The motorised head of a telescope turns on a fixed vertical shaft, and this part fixes that shaft to the tripod. Heights are from the tripod's flat top. A spigot there is 31.4 mm across and 4 mm high, and three captive M8 bolts on a 62 mm radius reach up to 12 mm.

The shaft's lower end, 29.96 mm across, has its face at 10 mm, with three M5 tapped holes on a 9 mm radius. The turntable above is 240 mm across. Its underside is at 30 mm, with a 57 mm bearing boss hanging down to 18 mm. Three M4 screws in it, 107.5 mm from the axis, must be reached from below with a key, one at a time as it turns. The load is 200 N, with 8 N m of tilt and 8 N m of drive torque, in dew. Yearly need: 4,000.

Eight newton metres over bolts on a 62 mm radius is under 100 N a bolt, so stiffness and easy casting set the shape. It is a shallow A380 dish, 224 mm across and 29 mm high, with 4 mm walls and six ribs on its floor. The rim stops 1 mm below the turntable.

The shaft's end drops into a bored seat, 30 mm across and 3 mm deep, on a central hub. Its screws come from below through 5 mm of metal, countersunk in a 32 mm recess. The same recess takes the tripod's spigot with 0.3 mm round it, so one cored feature centres the mount and clears the screws.

The M8 bosses are 17 mm high and use all 12 mm of bolt thread. A 10 mm wide flute through the rim lets a key up to each turntable screw in turn. Powder coat keeps off the dew, with the seat and the M8 threads masked.

The model, in OpenSCAD:

```openscad
// Base. z = 0 is the face of the shaft's lower end, 10 mm above the tripod's flat top.

$fn = 96;

DRAFT = 1.5;
CAST = 4;
THIRDS = [0, 120, 240];
HEAD_Z = 782;
BOLT_AT = 62;  // mounting bolts' radius
SPIGOT_D = 32;  // the recess for the centring spigot
AZIMUTH_Z = 792;
SHAFT_END_D = 30;
SHAFT_SEAT = 3;
SHAFT_FLOOR = 5;
SHAFT_SCREW_R = 9;
BASE_Z = HEAD_Z - AZIMUTH_Z;
BASE_R = 112;
TABLE_Z = 20;
// a flute in the base lets a key up to each of the turntable's M4 screws in turn
KEY_WAY_TURN = 200;
KEY_WAY_R = 103;
KEY_WAY_W = 10;
eps = 0.01;

function polar(r, angle) = [r * cos(angle), r * sin(angle)];

function sink_d(clearance) = 2.24 * floor(clearance);

BOLTS = [for (a = THIRDS) polar(BOLT_AT, a + 60)];
SHAFT_SCREWS = [for (a = THIRDS) polar(SHAFT_SCREW_R, a)];
BASE_TOP = TABLE_Z - 1;
BOLT_BOSS = 17;

// The arc that rounds a profile's lower outer corner, between a flat bottom and a wall that rises to top.
function rounded(corner, top, r, steps = 16) =
    let (lean = atan2(top[1] - corner[1], top[0] - corner[0]),
         centre = corner + [-r * tan(lean / 2), r])
    [for (i = [0 : steps]) centre + polar(r, -90 + lean * i / steps)];

// A profile of (r, z) revolved about z.
module turned(points) {
    rotate_extrude($fn = 360) polygon(points);
}

// A drafted boss or cored hole, of diameter d at its tip.
module peg(d, root, tip, draft = DRAFT) {
    translate([0, 0, root])
        cylinder(h = tip - root, r1 = d / 2 + (tip - root) * tan(draft), r2 = d / 2);
}

module key_way(wall) {
    x0 = KEY_WAY_R - wall;
    x1 = 125;
    r = 3 + wall;
    y = KEY_WAY_W / 2 + wall - r;
    h = BASE_TOP - BASE_Z + 1;  // runs out above the rim
    rotate(KEY_WAY_TURN)
        hull()
            for (x = [x0 + r, x1 - r], side = [-1, 1])
                translate([x, side * y, BASE_Z])
                    cylinder(h = h, r1 = r, r2 = r - h * tan(DRAFT));
}

module body() {
    corner = [101, BASE_Z];
    rim = [BASE_R, BASE_TOP];
    turned(concat([[0, BASE_Z]], rounded(corner, rim, 2), [rim, [0, BASE_TOP]]));
}

module cavity() {
    corner = [98, BASE_Z + CAST];
    rim = [BASE_R - CAST, BASE_TOP];
    turned(concat(
        [[0, BASE_Z + CAST]],
        rounded(corner, rim, 2),
        [rim, rim + [0, eps], [0, BASE_TOP + eps]]
    ));
}

module ribs() {
    root = BASE_Z + CAST - 1;
    h = 2 - root;
    size = [101 - 18, 2 * 1.8];
    inset = 2 * h * tan(DRAFT);
    for (a = [0 : 60 : 300])
        rotate(a)
            translate([(18 + 101) / 2, 0, root])
                linear_extrude(height = h, scale = [1 - inset / size[0], 1 - inset / size[1]])
                    square(size, center = true);
}

module base_casting() {
    difference() {
        union() {
            difference() {
                body();
                difference() {
                    cavity();
                    key_way(CAST);
                }
                key_way(0);
            }

            // the boss that the shaft's end is screwed into
            peg(SHAFT_END_D + 9, BASE_Z + 1, SHAFT_SEAT);

            ribs();

            for (p = BOLTS)
                translate(p) peg(15, BASE_Z + 1, BASE_Z + BOLT_BOSS);
        }
        peg(SPIGOT_D, BASE_Z - eps, -SHAFT_FLOOR);
    }
}

difference() {
    base_casting();

    // shaft seat
    cylinder(h = SHAFT_SEAT + eps, d = SHAFT_END_D);

    // mounting bolts
    for (p = BOLTS)
        translate([p[0], p[1], BASE_Z - 1])
            cylinder(h = BOLT_BOSS + 2, d = 8);

    // shaft screws, countersunk from below
    for (p = SHAFT_SCREWS)
        translate([p[0], p[1], -SHAFT_FLOOR]) {
            cylinder(h = SHAFT_FLOOR + 1, d = 5.5);
            translate([0, 0, -eps])
                cylinder(h = sink_d(5.5) / 2 + eps, r1 = sink_d(5.5) / 2 + eps, r2 = 0);
        }
}
```
